Light dust settles on the guide shafts of a slide. An oiled felt at each corner of the carriage wipes them, and this cap holds one felt on the carriage's end face. Datum: that end face; y from the slide's centre plane, z from its underside; mm.

- Shaft: 8 in diameter, at y -15.5, z 40.
- Felt: 3 thick, z 35.5 to 44.5, y -18.5 to -24.5.
- End face: y -20.5 to -45, z 30 to 56, and in to y -17 above z 46; M4 thread at y -32, z 48.5 and a 4 mm hole, 3 deep, at y -38, z 37.
- A belt clamp's head reaches y -16.5 above z 47.5.
- End-stop buffers, 8 in diameter, strike it at y -18.5, z 48.5, or at y -27.8, z 34.5 and 43, with up to about 1,000 N. Nothing may stand proud there.
- At most 8 thick.
- 800 a year.

The cap has two jobs: to hold the felt, and to pass the buffers' blow to the carriage. Lying flat on the end face it is mostly compressed, so 6 mm of 6061-T6 is enough. It is milled and anodised.

A pocket 3 mm deep takes the felt's full thickness. It is open toward the shaft and reaches 4 mm into the cap, so its walls hold the felt up, down and outward while the carriage closes it behind.

One M4 screw holds the cap. Its 8 mm counterbore is 2.5 mm deep and hides a button head of 2.2 mm. A 3.9 mm peg, 2 mm long and milled on the back, enters the second hole and stops the cap from turning about the screw.

The outline follows the carriage's end. Above z 46 it reaches in to y -17, 0.5 mm short of the clamp's head.

CAD program (FreeCAD, mm):

```python
"""Wiper cap right."""

import math

import FreeCAD as App
import Part
from FreeCAD import Vector

CLEAR = {3: 3.4, 4: 4.5, 5: 5.5}
SMALL_LEAD_IN = 0.3
ROD_Y = 15.5
ROD_Z = 40
SMALL_R = 2.75
CAR_W = 90
CAR_LOW = 30
CAR_TOP = 56
TUNNEL_Y, TUNNEL_Z = 20.5, 46
RECESS_Y = 17
WIPER_T, WIPER_R = 6, 1.5
WIPER_SCREW, WIPER_CBORE = (32, 48.5), (8, 2.5)
PEG_AT = (38, 37)
PEG_D = 3.9
PEG_L = 2
FELT_T = 3
FELT_H = 9
FELT_BACK = 24.5
FELT_R = 2


def oblong(u0, u1, v0, v1, r=0):
    return [(u0, v0, r), (u1, v0, r), (u1, v1, r), (u0, v1, r)]


WIPER_OUTLINE = [(TUNNEL_Y, CAR_LOW, WIPER_R), (CAR_W / 2, CAR_LOW, WIPER_R), (CAR_W / 2, CAR_TOP, WIPER_R),
                 (RECESS_Y, CAR_TOP, WIPER_R), (RECESS_Y, TUNNEL_Z), (TUNNEL_Y, TUNNEL_Z, SMALL_R)]
FELT_POCKET = oblong(ROD_Y, FELT_BACK, ROD_Z - FELT_H / 2, ROD_Z + FELT_H / 2, FELT_R)


def outline(corners):
    """A face on x = 0 through the square corners, rounded where they have a radius."""
    points = [Vector(0, c[0], c[1]) for c in corners]
    bends = []
    for i, (p, corner) in enumerate(zip(points, corners)):
        r = corner[2] if len(corner) > 2 else 0
        if r:
            back = (points[i - 1] - p).normalize()
            ahead = (points[(i + 1) % len(points)] - p).normalize()
            middle = p + (back + ahead) * (r * (1 - math.sqrt(0.5)))
            bends.append((p + back * r, middle, p + ahead * r))
        else:
            bends.append((p,))
    edges = []
    for i, bend in enumerate(bends):
        edges.append(Part.LineSegment(bends[i - 1][-1], bend[0]).toShape())
        if len(bend) == 3:
            edges.append(Part.Arc(*bend).toShape())
    return Part.Face(Part.Wire(edges))


def make_wiper_cap_left():
    """Its inner face lies on x = 0."""
    part = outline(WIPER_OUTLINE).extrude(Vector(WIPER_T, 0, 0))
    part = part.cut(outline(FELT_POCKET).extrude(Vector(FELT_T, 0, 0)))

    peg = Part.makeCylinder(PEG_D / 2, PEG_L, Vector(0, *PEG_AT), Vector(-1, 0, 0))
    tip = [e for e in peg.Edges if e.BoundBox.XMax < -PEG_L + 0.01]
    part = part.fuse(peg.makeChamfer(SMALL_LEAD_IN, tip)).removeSplitter()

    hole = Part.makeCylinder(CLEAR[4] / 2, WIPER_T + 2, Vector(-1, *WIPER_SCREW), Vector(1, 0, 0))
    cbore = Part.makeCylinder(WIPER_CBORE[0] / 2, WIPER_CBORE[1] + 1,
                              Vector(WIPER_T - WIPER_CBORE[1], *WIPER_SCREW), Vector(1, 0, 0))
    return part.cut(hole).cut(cbore)


result = make_wiper_cap_left().mirror(Vector(0, 0, 0), Vector(0, 1, 0))
Part.show(result)
```
